A stepper motor's stator is a 51 mm stack of sheets that guides the field of eight coils. Design the standard sheet; 1.8 million are needed a year. Sizes are from the shaft's axis.

- The rotor has 50 teeth and turns in a 30.01 mm bore, honed after stacking. Eight poles at 45° must give 1.8° steps.
- Each pole holds four rows of magnet strips, 1 mm wide and 0.9 mm thick, at 3.6° and 10.8° to either side of its middle, just behind the bore.
- Each coil lies between 18.2 and 21.8 mm from the axis, over liners 0.95 mm thick. A winding needle 2 mm across must pass into the slots with 0.2 mm free a side.
- Four M3 screws pass through on a 36.2 mm square, in line with four poles.
- The end pieces are octagons, 57 mm across flats.
- The field alternates at up to 1,250 Hz. Sheets must hold together while the stack is handled.

At 1.8 million a year, a progressive die is the only sensible route. Electrical steel 0.5 mm thick keeps eddy losses down at 1,250 Hz. The die punches the bore at 29.85 mm, since a sheet punched at the finished 30.01 mm would leave the hone no stock. This way it has 0.08 mm a side to remove.

Four magnet slots, 1.1 mm wide, divide each 32° pole face into five teeth at the rotor's 7.2° pitch. The poles leave a mouth about 3.4 mm wide at the bore for the needle. Each pole is 4 mm wide and blends into its shoe with R1.5, which widens the iron where the outer teeth's flux passes behind a magnet slot.

The yoke is 5.5 mm deep at the flats. A 3.2 mm screw hole behind a pole leaves 2.3 mm there, but only 1.88 mm between the hole and the slot's corner on either side. Half the pole's flux passes through that neck and needs 2 mm, so the steel there carries 6% more than the pole's and saturates first, though only over a short way.

Eight half-sheared pegs, 2 mm across and 0.25 mm high, lock each sheet to the next. They sit at the octagon's corners, clear of the slots. Each is 0.02 mm larger than its pit, for grip.

The part in CadQuery (millimetres):

```python
"""Stator lamination."""

import math
import cadquery as cq

BODY_AF, BODY_R = 57, 4
BORE, HONE_STOCK = 30.01, 0.08  # as honed in the stack, and the hone's stock a side: the die punches 29.85
SCREW_PITCH = 36.2
SCREW_HOLE = 3.2
SHEET_T = 0.5
PEG_D, PEG_H = 2, 0.25  # half-sheared interlocks
PEG_GRIP = 0.02  # the die's buttons, which form the pegs, are so much wider than its punches, which form the pits
POLES, POLE_TEETH, ROTOR_TEETH = 8, 5, 50
POLE_W, SHOE_BACK, SHOE_ANGLE, YOKE_IN, SLOT_R = 4, 17, 32, 23, 0.5
SHOE_R = 1.5  # blends pole and shoe, where the flux of the two outer teeth passes behind a magnet slot
STATOR_PEG_CIRCLE = 55.6
STRIP_T = 0.9
STRIP_SLOT_W = 1.1
STRIP_FLOOR = 16.05
TOOTH_PITCH = 360 / ROTOR_TEETH
POLE_PITCH = 360 / POLES
SLOT_SLOPE = math.tan(math.radians(POLE_PITCH / 2))
STRIP_ANGLES = [pole * POLE_PITCH + (k - (POLE_TEETH - 2) / 2) * TOOTH_PITCH for pole in range(POLES) for k in range(POLE_TEETH - 1)]


def slope(degrees):
    return math.tan(math.radians(degrees))


def turned(point, degrees):
    """A point of the plane, turned about the axis."""
    c, s = math.cos(math.radians(degrees)), math.sin(math.radians(degrees))
    return (point[0] * c - point[1] * s, point[0] * s + point[1] * c)


def octagon(across):
    """Corners of the body, with flats square to x and y."""
    corner = (across / 2, across / 2 * SLOT_SLOPE)
    return [turned(corner, pole * POLE_PITCH) for pole in range(POLES)]


def across_slot(half):
    """Points on one side of a winding slot, followed by their images on the next pole."""
    return half + [turned((-x, y), -POLE_PITCH) for x, y in reversed(half)]


def winding_slot():
    """Corners (x, y, radius) of the slot between two poles; it opens into the bore."""
    mouth = turned((0, BORE / 2 - 1), -SHOE_ANGLE / 2)
    shoe = (SHOE_BACK * slope(SHOE_ANGLE / 2), SHOE_BACK)
    half = across_slot([mouth, shoe, (POLE_W / 2, SHOE_BACK), (POLE_W / 2, YOKE_IN)])
    corners = half[:4] + [(YOKE_IN * SLOT_SLOPE, YOKE_IN)] + half[4:]
    necks = across_slot([(POLE_W / 2, SHOE_BACK)])
    return [(x, y, SHOE_R if (x, y) in necks else SLOT_R) for x, y in corners]


slot = cq.Workplane("XY").polyline([corner[:2] for corner in winding_slot()]).close().extrude(SHEET_T)
for x, y, radius in winding_slot():
    slot = slot.edges(cq.selectors.NearestToPointSelector((x, y, SHEET_T / 2))).fillet(radius)

strip_slot = (
    cq.Workplane("XY")
    .center(0, STRIP_FLOOR - STRIP_T)
    .rect(STRIP_SLOT_W, 2 * STRIP_T)
    .extrude(SHEET_T)
)

sheet = (
    cq.Workplane("XY")
    .polyline(octagon(BODY_AF))
    .close()
    .extrude(SHEET_T)
    .edges("|Z")
    .fillet(BODY_R)
    .cut(cq.Workplane("XY").circle(BORE / 2 - HONE_STOCK).extrude(SHEET_T))
)
for pole in range(POLES):
    sheet = sheet.cut(slot.rotate((0, 0, 0), (0, 0, 1), pole * POLE_PITCH))
for angle in STRIP_ANGLES:
    sheet = sheet.cut(strip_slot.rotate((0, 0, 0), (0, 0, 1), angle))

screw_holes = (
    cq.Workplane("XY")
    .rarray(SCREW_PITCH, SCREW_PITCH, 2, 2)
    .circle(SCREW_HOLE / 2)
    .extrude(SHEET_T)
)
pits = (
    cq.Workplane("XY")
    .polarArray(STATOR_PEG_CIRCLE / 2, POLE_PITCH / 2, 360, POLES)
    .circle(PEG_D / 2)
    .extrude(PEG_H)
)
pegs = (
    cq.Workplane("XY", origin=(0, 0, SHEET_T))
    .polarArray(STATOR_PEG_CIRCLE / 2, POLE_PITCH / 2, 360, POLES)
    .circle((PEG_D + PEG_GRIP) / 2)
    .extrude(PEG_H)
)

result = sheet.cut(screw_holes).cut(pits).union(pegs)
```
